Two of these plates form the sides of the equipment box in a survey drone, and hand the wings' lift to it. 2,000 a year.

Datum: y forward from the front bulkhead's front face, z up from the payload floor, in mm.

- Wing tubes pass through: 22 across at y -48.7, z 126.4; 12 across at y -158.5, z 120.6. A jig sets their spacing, so the rear one needs 1 mm of freedom fore and aft.
- Bulkheads, 3 thick, at y -3 to 0 and -286 to -283, each with a tab at z 49 to 84.
- Deck, 3 thick, underside z 110, lowered from above; tabs at y -135 to -75 and -26 to -6.
- Load: 118 N upward through the tubes.
- Room: y -287 to 10, z from 23. Behind y -195 the body's wall closes in, leaving z 95 at the rear bulkhead.

A flat plate with accurate holes and slots suits laser-cut plywood, 3 mm thick. It glues well to tubes and tabs, and needs no tool.

Two rounded ears rise above the deck line to surround the tubes, with about 3 mm of wood round each hole. Even if the main tube took all 118 N, it would press the hole at 118 / (22 x 3) = 1.8 MPa. The main hole is 22.2 mm, a close glue fit. The rear one is an oblong 1 mm longer, so the jig and not the plate sets the tubes' spacing.

The deck's notches are open at the top, so the deck drops in last. Bulkhead slots have 0.2 mm of play. The top edge slopes down behind the deck to stay inside the body's wall.

Four windows of 52 x 48 mm lighten the plate. The 14 mm webs between them, and their 12 mm corners, keep it stiff in its own plane.

The model, in CadQuery:

```python
"""Side plate. x, y of this sketch are the fuselage's y, z, whose origin lies 40 mm ahead of the brief's datum and 36 mm below it."""

import cadquery as cq

PLY, TAB_PLAY = 3, 0.2
BAY_FRONT = -43
BAY_FLOOR = 36
BAY_REAR, BAY_TOP = BAY_FRONT - 280, BAY_FLOOR + 110
SIDE_LOW = 60
SIDE_TAB = (85, 120)
DECK_REAR = -235
DECK_TABS = [(-175, -115), (-66, -46)]
WING_AT = cq.Location((0, 0, 151.5), (1, 0, 0), 3)
MAIN_SPAR = (-88, 15.5, 22)  # y, z, d
REAR_SPAR = (-198, 15.5, 12)
SPAR_FLOAT = 1  # the rear tubes' seats are so much longer fore and aft, so that the bonding jig alone sets the tubes' pitch
GLUE_PLAY = 0.2


def spar_centre(spar):
    """(y, z) of a wing spar in the fuselage's frame."""
    y, z, _ = spar
    point = (WING_AT * cq.Location((0, y, z))).toTuple()[0]
    return tuple(round(v, 3) for v in point[1:])


def side_plate_outline():
    top = BAY_TOP + PLY
    return [(BAY_FRONT + 12, SIDE_LOW), (BAY_FRONT + 12, top), (DECK_REAR, top), (BAY_REAR - PLY, 130), (BAY_REAR - PLY, SIDE_LOW)]


def tab_slot(u0, u1, v0, v1):
    """The cutter for a tab, with play all round."""
    return (
        cq.Workplane("XY")
        .center((u0 + u1) / 2, (v0 + v1) / 2)
        .rect(u1 - u0 + TAB_PLAY, v1 - v0 + TAB_PLAY)
        .extrude(PLY)
    )


plate = cq.Workplane("XY").polyline(side_plate_outline()).close().extrude(PLY)

for spar in (MAIN_SPAR, REAR_SPAR):
    y, z = spar_centre(spar)
    d = spar[2]
    width = d + 6.4
    plate = plate.union(cq.Workplane("XY").center(y, z - 15).slot2D(30 + width, width, 90).extrude(PLY))
    seat = cq.Workplane("XY").center(y, z)
    bore = d + GLUE_PLAY
    if spar is REAR_SPAR:
        seat = seat.slot2D(SPAR_FLOAT + bore, bore)
    else:
        seat = seat.circle(bore / 2)
    plate = plate.cut(seat.extrude(PLY))

for y in (BAY_FRONT, BAY_REAR - PLY):
    plate = plate.cut(tab_slot(y, y + PLY, *SIDE_TAB))
for tab in DECK_TABS:
    plate = plate.cut(tab_slot(*tab, BAY_TOP + TAB_PLAY / 2, BAY_TOP + PLY))

windows = (
    cq.Workplane("XY")
    .center((BAY_FRONT + BAY_REAR) / 2, 97)
    .rarray(66, 1, 4, 1)
    .rect(52, 48)
    .extrude(PLY)
    .edges("|Z")
    .fillet(12)
)
result = plate.cut(windows)
```
